Users of this exoskeleton can't feel their shins, so pressure sores are the worry. We need the padding inside the rigid shin shell.

The datum is the middle of the shin's opening at mid height. The shell is a U, open to the rear and 120 mm high. Its inner faces stand 57 mm to each side and 57 mm ahead, with 41 mm front corners. Its side edges end 4 mm ahead of the middle. Two nut heads, 14 mm across, stand 1.5 mm inward on the front centre line, 24 mm above and below the middle.

The shin presses forward with up to 650 N in short peaks. Leave at least 90 mm of width for the leg. Expect sweat and daily wiping. Fifty a year.

Skin must never meet the shell's edge. The pad is therefore 160 mm high, 20 mm more than the shell at top and bottom, and runs 12 mm past its side edges.

It is closed-cell foam, which soaks up no sweat and can be wiped, 8 mm thick. That covers the 1.5 mm nut heads and leaves a 98 mm opening for the leg. The shell backs 120 mm of the height, so the peak of 650 N averages 55 kPa over 98 × 120 mm. The real peak over the shinbone depends on the leg, and has to be checked on users.

To cover the nut heads is not enough. They lie in line with the shinbone, and a pad of full thickness has no room for them: where it is squeezed to half, 4 mm, only 2.5 mm is left over a head, and that hard spot can start a sore. The pad therefore has two round pockets in its outside, 18 mm across and 3 mm deep, on the front centre line 24 mm above and below the middle. The 5 mm of foam left there is then squeezed to half as well, like the rest.

The outside follows the shell's inner face, with the same flat front and round corners, so it can be bonded all over, but for the two pockets. A flat strip is cut from sheet foam, the two pockets are milled into it, and it is shaped over a form. That needs no foam mould for 50 pieces a year.

The model, in FreeCAD:

```python
"""Shin pad. The middle of the shin's opening is at x = 10, y = 91, z = 0; x runs forward and z up."""

import math
import FreeCAD as App
import Part
from FreeCAD import Vector

X, Z = Vector(1, 0, 0), Vector(0, 0, 1)
CUFF_X = 10
CUFF_Y = 91
CUFF_R = 58.5
CUFF_FLAT = 16
SHELL_T = 3
SHIN_PAD_T = 8
SHIN_PLATE_SCREWS = (-24, 24)  # heights of the nut heads inside the shell
POCKET_D = 18
POCKET_DEPTH = 3  # twice a head's height, so that the foam over it is squeezed no more than the rest, until that is down to half


def cuff_path(gap, back):
    """Round the front of the shin, gap outside the middle of the shell, from and to x = back."""
    r = CUFF_R + gap
    corner = r - CUFF_FLAT
    m = corner * math.sqrt(0.5)
    x = CUFF_X + CUFF_FLAT
    y0, y1 = CUFF_Y - CUFF_FLAT, CUFF_Y + CUFF_FLAT
    a, b = Vector(back, CUFF_Y - r, 0), Vector(x, CUFF_Y - r, 0)
    c, d = Vector(CUFF_X + r, y0, 0), Vector(CUFF_X + r, y1, 0)
    e, f = Vector(x, CUFF_Y + r, 0), Vector(back, CUFF_Y + r, 0)
    return [
        Part.LineSegment(a, b).toShape(),
        Part.Arc(b, Vector(x + m, y0 - m, 0), c).toShape(),
        Part.LineSegment(c, d).toShape(),
        Part.Arc(d, Vector(x + m, y1 + m, 0), e).toShape(),
        Part.LineSegment(e, f).toShape(),
    ]


back = 2
t = SHIN_PAD_T
width = 160

outer = cuff_path(-SHELL_T / 2, back)
inner = cuff_path(-SHELL_T / 2 - t, back)
first_end = Part.makeLine(inner[0].Vertexes[0].Point, outer[0].Vertexes[0].Point)
last_end = Part.makeLine(outer[-1].Vertexes[-1].Point, inner[-1].Vertexes[-1].Point)
profile = Part.Face(Part.Wire(outer + [last_end] + inner[::-1] + [first_end]))
profile.translate(Z * (-width / 2))
part = profile.extrude(Z * width)

outside = CUFF_X + CUFF_R - SHELL_T / 2
for z in SHIN_PLATE_SCREWS:  # pockets for the nut heads
    part = part.cut(Part.makeCylinder(POCKET_D / 2, POCKET_DEPTH + 1, Vector(outside - POCKET_DEPTH, CUFF_Y, z), X))

result = part
Part.show(result)
```
